On the control panel of a vacuum glass lifter, a small sign must warn the operator, who stands at arm's length, of the hanging load. From the panel's middle it is centred at (0, -30) on flat painted steel; a gauge with a 47 mm rim sits above at (0, 35), and two notices, each 76 x 54 mm, are centred at (±115, -29), which leaves 154 mm between them and nothing below as far as a screw head at -115. It carries no load but is wiped clean of glass dust every day, may not come off or fade, and is needed 200 times a year.

A square of 39 x 39 mm suits a triangular warning symbol. It leaves 22 mm to the gauge's rim and over 55 mm to the notice on each side, so the sign stands apart and is not read as part of either.

Daily wiping would wear the edges of a printed film, so the sign is 5052 aluminium sheet, painted white. It is 0.5 mm thick: stiff enough to stay flat, and thin enough that a cloth does not catch on it. Corners are rounded to 1.5 mm for the same reason.

A blank plate would warn of nothing, so the symbol for a hanging load, a yellow triangle 35 mm wide with its border and picture in black, is screen-printed on the white paint. It leaves 2 mm of white at each side. The ink is light-fast, and clear lacquer covers it against the daily wiping. The plate is square, so it is glued on with the triangle's point up.

It has no holes, because the whole back can be glued to the flat panel. At 200 a year the laser cuts it from sheet, with no stamping tool to pay for.

CAD program (build123d, mm):

```python
"""Warning plate. The origin is the middle of its glued back, which lies at (0, -30) from the panel's middle; z points to the operator."""

from build123d import *

POINT = 0.3
SIGN_T = 0.5
WARNING_PLATE = (39, 39)


def outline(points, plane=Plane.XY):
    """A sketch through points (u, v) or (u, v, corner radius)."""
    with BuildSketch(plane) as sketch:
        with BuildLine():
            Polyline([p[:2] for p in points], close=True)
        make_face()
        for u, v, r in (p for p in points if len(p) == 3):
            fillet(sketch.vertices().sort_by_distance((u, v, 0))[0], r)
    return sketch.sketch


def section(points):
    """Half a round piece, (radius, z), to be revolved."""
    return outline(points, Plane.XZ)


def bores(holes):
    """The room that these holes take."""
    rooms = []
    for h in holes:
        r, tip = h.get("ream", h["d"]) / 2, h["depth"]
        mouth = [(h["tap"] / 2, 0), (h["tap"] / 2, h["tap_depth"]), (r, h["tap_depth"])] if "tap" in h else [(r, 0)]
        with BuildPart() as room:
            revolve(section([(0, 0), *mouth, (r, tip - 2 * r * POINT), (0, tip)]), Axis.Z)
        rooms.append(Plane(h["at"], z_dir=h["along"]) * room.part)
    return rooms


def plate(blank, thickness, holes=()):
    with BuildPart() as piece:
        extrude(blank, thickness, dir=(0, 0, 1))
        if holes:
            add(bores(holes), mode=Mode.SUBTRACT)
    return piece.part


size = WARNING_PLATE

with BuildSketch() as blank:
    RectangleRounded(*size, 1.5)

# The front is painted white, screen-printed with the hanging-load symbol, its point toward +y, and lacquered
result = plate(blank.sketch, SIGN_T)
```
